A driven wheel runs in a fork, and this removable side holds its rear bearing. Measure from the axle's centre and from the fork's inner plane: the bearing is 24 mm outside and 6 mm wide, starts 0.5 mm behind that plane, and must be stopped at 6.5 mm by its outer ring only, while a 14.5 mm spacer turns behind it. The arm above has a rebate 7 mm deep, 57 mm wide and 14 mm high with 9 mm upper corners, starting 89 mm above the axle, with its floor in the fork's inner plane; 95.75 mm above the axle are two 5 mm dowels at ±19 mm, 5 mm proud, and two M5 threads at ±8 mm. The bearing pushes with up to 1,130 N along the travel and 1,200 N upward. A sprocket turns 12 mm behind the inner plane, the track lies 36 mm below the axle, and 24 pieces a year are needed for outdoor use.

I laser cut the outline from 8 mm aluminium 6061-T6 plate. That thickness holds the 6.5 mm bearing seat and leaves a 1.5 mm shoulder, with 4 mm to the sprocket. The seat and the dowel holes are cut in one set-up from the inner face, because together they place the axle.

A 20 mm hole goes on through the shoulder. It stops the outer ring, clears the inner one and lets the spacer turn. A 0.5 mm lead-in helps the bearing enter.

The body is 40 mm wide. At the head's root, 1,130 N x 89 mm gives 101 N·m, and over 8 x 40² / 6 = 2,133 mm³ that is 47 MPa. The head is 56 x 13.5 mm, with 0.5 mm of play in the rebate, so the dowels locate it and not the edges. Their holes are 5.03 mm. The lower end stops 15 mm below the axle.

The part in FreeCAD (millimetres):

```python
"""Rear cheek. From the axle's middle, on the inner face."""

import math

import FreeCAD as App
import Part
from FreeCAD import Vector

CABLE_D = 76
AIR_GAP = 5  # between the robot's magnets and the cable it runs on, with no load on the wheels
MAGNET_H = 36
WIDTH = 50  # of the arm, across the travel
ARM_TOP = 101
ARM_T = 17
CHEEK_W, CHEEK_T, CHEEK_BELOW_AXLE = 40, 7, 15
SEAT_RELIEF_D = 20
LEAD_IN = 0.5
REAR_CHEEK_T = 8
CHEEK_HEAD_W = 56
CHEEK_HEAD_H = 13.5
CHEEK_HEAD_R = 9
CHEEK_SCREW_X, CHEEK_DOWEL_X, CHEEK_DOWEL_HOLE = 8, 19, 5.03
WHEEL_D = 72
HUB_W = 26
HUB_BOSS_L = 4
COLLAR_L = 5.5
BEARING_D = 24
BEARING_W = 6
COIL_GAP = 4.5
COIL_WIRE = 5
CLEAR = {3: 3.4, 4: 4.5, 5: 5.5, 6: 6.6}
COIL_R = CABLE_D / 2 + COIL_GAP + COIL_WIRE / 2
CABLE_Z = COIL_R + COIL_WIRE / 2
YOKE_Z = CABLE_Z + CABLE_D / 2 + AIR_GAP + MAGNET_H
AXLE_Z = CABLE_Z + (CABLE_D + WHEEL_D) / 2
REAR = WIDTH / 2
UNDER_ARM = ARM_TOP - ARM_T
CHEEK_Y = REAR - CHEEK_T  # inner faces of the cheeks
AXLE_H = AXLE_Z - YOKE_Z
CHEEK_END = AXLE_H - CHEEK_BELOW_AXLE
CHEEK_SCREW_H = UNDER_ARM + CHEEK_HEAD_H / 2
BEARING_Y = (-HUB_W / 2 - HUB_BOSS_L - BEARING_W, HUB_W / 2 + COLLAR_L)  # their front faces
REAR_FLOOR = BEARING_Y[1] + BEARING_W
SIDES = (-1, 1)


def cheek_head(play=0):
    """The head of a rear cheek, or with play its rebate, standing on Y = 0."""
    x, y, r = CHEEK_HEAD_W / 2 + play, CHEEK_HEAD_H + play, CHEEK_HEAD_R
    m = r * (1 - math.sqrt(0.5))  # from the corner to the middle of its arc, in x and y
    edges = [
        Part.LineSegment(Vector(-x, 0, 0), Vector(x, 0, 0)),
        Part.LineSegment(Vector(x, 0, 0), Vector(x, y - r, 0)),
        Part.Arc(Vector(x, y - r, 0), Vector(x - m, y - m, 0), Vector(x - r, y, 0)),
        Part.LineSegment(Vector(x - r, y, 0), Vector(r - x, y, 0)),
        Part.Arc(Vector(r - x, y, 0), Vector(m - x, y - m, 0), Vector(-x, y - r, 0)),
        Part.LineSegment(Vector(-x, y - r, 0), Vector(-x, 0, 0)),
    ]
    return Part.Face(Part.Wire([e.toShape() for e in edges]))


head = cheek_head().extrude(Vector(0, 0, REAR_CHEEK_T))
head.translate(Vector(0, UNDER_ARM - AXLE_H, 0))
stem = Part.makeBox(
    CHEEK_W, UNDER_ARM - CHEEK_END, REAR_CHEEK_T, Vector(-CHEEK_W / 2, CHEEK_END - AXLE_H, 0)
)
cheek = head.fuse(stem).removeSplitter()

holes = [
    Part.makeCylinder(BEARING_D / 2, REAR_FLOOR - CHEEK_Y),
    Part.makeCone(BEARING_D / 2 + LEAD_IN, BEARING_D / 2, LEAD_IN),
    Part.makeCylinder(SEAT_RELIEF_D / 2, REAR_CHEEK_T),
]
for x, d in ((CHEEK_SCREW_X, CLEAR[5]), (CHEEK_DOWEL_X, CHEEK_DOWEL_HOLE)):
    for s in SIDES:
        holes.append(
            Part.makeCylinder(d / 2, REAR_CHEEK_T, Vector(s * x, CHEEK_SCREW_H - AXLE_H, 0))
        )
for hole in holes:
    cheek = cheek.cut(hole)

result = cheek.removeSplitter()
Part.show(result)
```
